- Upper half of a turning sleeve that both spins a mop and raises it. The lower half, a gear with a sleeve of radius 6.1 to 8.55, carries the lower flanks of two helical slots; this part closes them from above, and is welded to the lower half.
- Datum: the sleeve's axis, z up from the gearbox floor, mm. The lower sleeve ends at z 30.5.
- In the slots runs a ⌀3 cross pin, 16 long. Its centre climbs from z 10 to z 25 in 120°, clockwise seen from above.
- A neighbouring gear passes under the part up to z 8.1, as close as 9.7 to the axis. The case's bore round it has a radius of 10.4.
- Upper bearing: 4 bore, z 32.5 to 36.5.
- Loads: 0.25 N m, 0.6 at stall; 4.5 N upward from the pin.
- Greased, some moisture. 100,000 a year.

A closed helical slot in one tube can't be drawn from a simple mould. Split along the slot, each half shows only flanks that face its opening, so this one moulds straight, without slides. Acetal slides well on a steel pin and hardly swells in the wet.

The part is a cup that slips over the lower sleeve. Its wall is about 1.2 mm thick, with an outer radius of 9.8 at the foot and 9.45 at the top, inside the 10.4 bore. Inside stand two helical flanks with a lead of 45 mm a turn, 2.6 mm above the pin's track. On that slope the pin needs up to 2.3 mm, so it runs free.

The foot ends at z 8.7, which leaves 0.6 mm over the gear beneath. The closed top is 1.5 mm thick. A small shoulder meets the bearing's inner ring and passes on the pad's push, and a 4.03 mm journal presses into it, with a lead-in at its end.

CAD program (FreeCAD, mm):

```python
"""Right lift cap."""

import math
import FreeCAD as App
import Part
from FreeCAD import Vector

DEEP_DRAFT = 0.6
PRESS, LEAD_IN = 0.06, 0.3  # the journal is half of PRESS larger than its bearing's bore; LEAD_IN is the chamfer at its end
LOW = (0.4, 4.8)
MIDDLE = (5.2, 8.1)
LIFT = 15
LIFT_TURN = 120
LIFT_PIN_Z = 10

ORIGIN = Vector(0, 0, 0)
X_AXIS, Y_AXIS, Z_AXIS = Vector(1, 0, 0), Vector(0, 1, 0), Vector(0, 0, 1)


def turned(profile):
    """A solid of revolution about the Z axis; the profile is (radius, height)."""
    points = [Vector(r, 0, z) for r, z in profile]
    face = Part.Face(Part.makePolygon(points + points[:1]))
    return face.revolve(ORIGIN, Z_AXIS, 360)


def journal(d, root, end):
    """An upright shaft on the axis with a lead-in at its end."""
    back = math.copysign(LEAD_IN, root - end)
    return turned([(0, root), (d / 2, root), (d / 2, end + back), (d / 2 - LEAD_IN, end), (0, end)])


SLEEVE_Z, SLEEVE_R, RAMP_PLAY = (LOW[1], 30.5), (6.1, 8.55), 2.6
CAP_FOOT = MIDDLE[1] + 0.6  # over the second gear's teeth
RAMP_END = math.degrees(math.asin(1.5 / (SLEEVE_R[0] + 0.1)))


def sleeve_cone(r, way):
    """The sleeve's drafted wall at its foot and top."""
    return [(r, SLEEVE_Z[0]), (r + way * (SLEEVE_Z[1] - SLEEVE_Z[0]) * math.tan(math.radians(DEEP_DRAFT)), SLEEVE_Z[1])]


def ramp_span():
    """The slot seen from above, with its ends drafted."""
    start = Part.makeBox(40, 40, 60, Vector(-20, 0, -30))
    start.rotate(ORIGIN, X_AXIS, DEEP_DRAFT)
    start.rotate(ORIGIN, Z_AXIS, -RAMP_END)
    end = Part.makeBox(40, 40, 60, Vector(-20, -40, -30))
    end.rotate(ORIGIN, X_AXIS, -DEEP_DRAFT)
    end.rotate(ORIGIN, Z_AXIS, LIFT_TURN + RAMP_END - 1.3)
    span = start.common(end)
    span.translate(Vector(0, 0, LIFT_PIN_Z))
    return span


def ramp_room(play):
    """All that lies above the two helical ramps at that height over the cross pin's track."""
    slope, sweep = LIFT / LIFT_TURN, LIFT_TURN + 2 * (RAMP_END + 5)
    foot = LIFT_PIN_Z + play - slope * (RAMP_END + 5)
    path = Part.Wire(Part.makeHelix(slope * 360, slope * sweep, 5).Edges)
    band = Part.makePolygon([Vector(5, 0, 0), Vector(9.5, 0, 0), Vector(9.5, 0, 25), Vector(5, 0, 25), Vector(5, 0, 0)])
    room = path.makePipeShell([band], True, True)
    room.rotate(ORIGIN, Z_AXIS, -RAMP_END - 5)
    room.translate(Vector(0, 0, foot))
    room = room.common(ramp_span())
    return [room, room.rotated(ORIGIN, Z_AXIS, 180)]


def make_left_lift_cap():
    """The upper half of the lift sleeve: its ramps close the two helical slots."""
    ring = turned([*sleeve_cone(SLEEVE_R[0] + 0.45, -1), *sleeve_cone(SLEEVE_R[1] + 0.5, -1)[::-1]])
    ramps = [ring.common(room) for room in ramp_room(RAMP_PLAY)]
    top = SLEEVE_Z[1] + 1.5
    cap = turned([*sleeve_cone(SLEEVE_R[1], -1), (0, SLEEVE_Z[1]), (0, top), (9.45, top), (9.8, SLEEVE_Z[0])])
    cap = cap.cut(Part.makeBox(40, 40, CAP_FOOT, Vector(-20, -20, 0)))
    for ramp in ramps:
        cap = cap.fuse(ramp)
    cap = cap.fuse(Part.makeCylinder(5.4 / 2, 0.5, Vector(0, 0, top)))
    cap = cap.fuse(journal(4 + PRESS / 2, top + 0.5, top + 4.5))
    return cap.removeSplitter()


piece = make_left_lift_cap()

result = piece.mirror(ORIGIN, Y_AXIS)
Part.show(result)
```
